Datum: the point on the deck directly under the motor's axis.

- **Purpose:** one of four equal supports, 90° apart, that carry a motor holder above the deck of a model vehicle.
- **Upper neighbour:** an upright steel sleeve, 38.8 mm outside diameter, from 46 to 76 mm above the deck. The support joins its outer face for good, and only there.
- **Lower neighbour:** an M3 screw into the deck, about 93 mm out from the datum, driven from above.
- **Keep clear:** a fan turns inside a 65 mm radius, up to 30 mm above the deck.
- **Load on one support:** up to 9 N in a knock, level and in line with the datum and the deck screw, without a lasting bend.
- **Stiffness:** four of them under a 200 g motor must let it rock well below its lowest running speed, 10,000 rpm.
- **Surroundings:** damp, −10 to 80 °C.
- **Needed:** 80,000 a year, for a cheap product.

A straight strut from the sleeve's lower half would cut through the fan's space, so the support goes out level and then down. One bent wire does it all.

The tail stands against the sleeve with 21 mm of straight wire, enough for two resistance welds. A 53 mm arm runs out 50 mm above the deck. The shin splays 14°, which keeps the knee about 20 mm inside the screw's axis and out of the driver's way.

The foot ends in a flat, pear-shaped eyelet with a 3.4 mm bore. The wire's end comes back to within 0.25 mm of the foot, so the screw cannot slip out.

The foot is held flat but the arm gives, so about two thirds of the moment of 9 N over the 49 mm drop comes on the foot. That is 281 MPa in 2.2 mm wire, below the 355 MPa yield of S355. In 2.0 mm wire it would be 374 MPa. Thicker wire would bring the rocking speed nearer to 10,000 rpm.

At 80,000 a year a wire bender makes it from coil, eyelet first. Zinc plating follows welding.

CAD program (FreeCAD, mm):

```python
"""Leg. One wire: an upright tail for the welds, a level arm, a shin and a pear-shaped eyelet."""

import FreeCAD as App
import Part
from FreeCAD import Vector
from math import cos, radians, sin, tan

CAN = 35.8  # 540-size motor can, 35.5 to 36.2 from make to make
SHEET = 1.5
SLEEVE_TOP = 76
CLEARANCE_HOLE = 3.4  # in the eyelet, for M3, ISO 273 medium
WIRE = 2.2
WIRE_BEND = 1.5 * WIRE  # shoulder, knee and ankle
TAIL_TOP = SLEEVE_TOP - 1.5
ARM_Z = 50
ARM = 53
SHIN_SPLAY = 14  # degrees off upright
EYE_BEND = (CLEARANCE_HOLE + WIRE) / 2
EYE_SIDE = 7  # from the ankle to the loop
EYE_FLARE = 20  # degrees, each side
EYE_GAP = 0.25  # by which the wire's end springs back from the foot
OUTER_R = CAN / 2 + SHEET
EYE_END = (CLEARANCE_HOLE * cos(radians(EYE_FLARE)) ** 2 - EYE_GAP) / sin(radians(2 * EYE_FLARE))


def leg_corners():
    """Tail's tip, shoulder, knee, ankle, and the toe where the eyelet's loop starts."""
    tip = Vector(OUTER_R + WIRE / 2, 0, TAIL_TOP)
    shoulder = Vector(tip.x, 0, ARM_Z)
    knee = shoulder + Vector(ARM, 0, 0)
    ankle = knee + Vector(tan(radians(SHIN_SPLAY)), 0, -1) * (ARM_Z - WIRE / 2)
    toe = ankle + Vector(cos(radians(EYE_FLARE)), sin(radians(EYE_FLARE)), 0) * EYE_SIDE
    return tip, shoulder, knee, ankle, toe


def leg_path():
    """Centre line of the wire, from the tail's tip to the end of the eyelet."""
    corners = leg_corners()
    edges = []
    start = corners[0]
    for before, corner, after in zip(corners, corners[1:], corners[2:]):
        along = (corner - before).normalize()
        onward = (after - corner).normalize()
        half_turn = along.getAngle(onward) / 2
        setback = WIRE_BEND * tan(half_turn)
        bend_start = corner - along * setback
        bend_middle = corner + (onward - along).normalize() * (WIRE_BEND / cos(half_turn) - WIRE_BEND)
        bend_end = corner + onward * setback
        edges.append(Part.LineSegment(start, bend_start).toShape())
        edges.append(Part.Arc(bend_start, bend_middle, bend_end).toShape())
        start = bend_end

    toe = corners[-1]
    edges.append(Part.LineSegment(start, toe).toShape())

    flare = radians(EYE_FLARE)
    loop_middle = toe + Vector(1 + sin(flare), -cos(flare), 0) * EYE_BEND
    loop_end = toe - Vector(0, 2 * EYE_BEND * cos(flare), 0)
    wire_end = loop_end + Vector(-cos(flare), sin(flare), 0) * EYE_END
    edges.append(Part.Arc(toe, loop_middle, loop_end).toShape())
    edges.append(Part.LineSegment(loop_end, wire_end).toShape())
    return Part.Wire(edges)


profile = Part.Wire(Part.makeCircle(WIRE / 2, leg_corners()[0], Vector(0, 0, 1)))
result = leg_path().makePipeShell([profile], True, False, 1)
Part.show(result)
```
